A flared PFA tube is held on a pump's liquid fitting by this nut. Background: the pump moves hot acids, and the fitting is plastic too.

Datum: the nut's open end when tight, z towards the tube; mm.
1. Fitting: male thread M27 × 2, ending at z 18. A plain nose, 20 across, goes on to z 25.5, where its tip is 18 across.
2. Tube: 19 outside, 16 inside, its end flared over the nose. The nut must press it against the nose's tip, at z 27.
3. The fitting's body, 28 across, ends 1 before z 0.
4. Pressure in the tube up to 0.5 MPa, liquid to 100 °C; acid fumes and drips outside.
5. It is tightened and loosened with a spanner, with the tube in place.
6. Nothing limits the outside closely.
7. 1200 a year.

At 1200 a year, with an internal thread and a simple wall, the nut is worth a mould. PFA grows with heat like the tube it holds, and it resists drips. An unscrewing core forms the M27 thread.

The thread bore is 27 mm deep and ends in a 3 mm wall, whose inner face presses the tube over the nose's tip. The hole in that wall is 19.4 mm, so the tube slides through with 0.4 mm of play.

The barrel is 33.5 mm across at the open end and 30 mm long. Its wall is about 3 mm, close to the end wall, so that it cools evenly. It tapers by 0.6° a side to leave the mould.

The spanner's hexagon, 34 mm across flats, covers only the first 8 mm, at the open end. Its corners are rounded by 6 mm, which limits the thick places. The inner corner at the end wall has a 0.5 mm fillet.

The part in FreeCAD (millimetres):

```python
"""Liquid nut."""

import FreeCAD as App
import Part
from FreeCAD import Vector
from math import cos, radians, sin, tan

THREAD_D = 27
PLAY = 0.1
ROOM = 0.4
EDGE, CHAMFER = 0.5, 1
DRAFT = 0.6  # degrees
TAPER = 2 * tan(radians(DRAFT))  # loss of diameter over a millimetre of a moulding
NUT_D, NUT_L = 33.5, 30
TUBE = 19
NUT_END = 3
NUT_FLATS, NUT_HEX_L, NUT_CORNER = 34, 8, 6


def hexagon(flats, corner, z):
    """Wire of a hexagon with rounded corners, one of them on +x."""
    reach = (flats / 2 - corner) / cos(radians(30))
    arcs = []
    for i in range(6):
        a = 60 * i
        centre = Vector(reach * cos(radians(a)), reach * sin(radians(a)), z)
        arcs.append([centre + Vector(corner * cos(radians(b)), corner * sin(radians(b)), 0)
                     for b in (a - 30, a, a + 30)])
    edges = []
    for i, points in enumerate(arcs):
        edges.append(Part.Arc(*points).toShape())
        edges.append(Part.LineSegment(points[2], arcs[(i + 1) % 6][0]).toShape())
    return Part.Wire(edges)


def fillet_top(shape, z, radius):
    """Rounds the edge of a round piece at its top, z."""
    return shape.makeFillet(radius, [e for e in shape.Edges if e.BoundBox.ZMin > z - PLAY])


body = Part.makeCone(NUT_D / 2, (NUT_D - TAPER * NUT_L) / 2, NUT_L)
body = fillet_top(body, NUT_L, CHAMFER)

grip = Part.makeLoft([
    hexagon(NUT_FLATS, NUT_CORNER, 0),
    hexagon(NUT_FLATS - TAPER * NUT_HEX_L, NUT_CORNER - TAPER * NUT_HEX_L / 2, NUT_HEX_L),
], True, True)
nut = body.fuse(grip).removeSplitter()

bore = Part.makeCylinder(THREAD_D / 2, NUT_L - NUT_END)
bore = fillet_top(bore, NUT_L - NUT_END, EDGE)
nut = nut.cut(bore)
nut = nut.cut(Part.makeCylinder((TUBE + ROOM) / 2, NUT_L + 2, Vector(0, 0, -1)))

result = nut
Part.show(result)
```
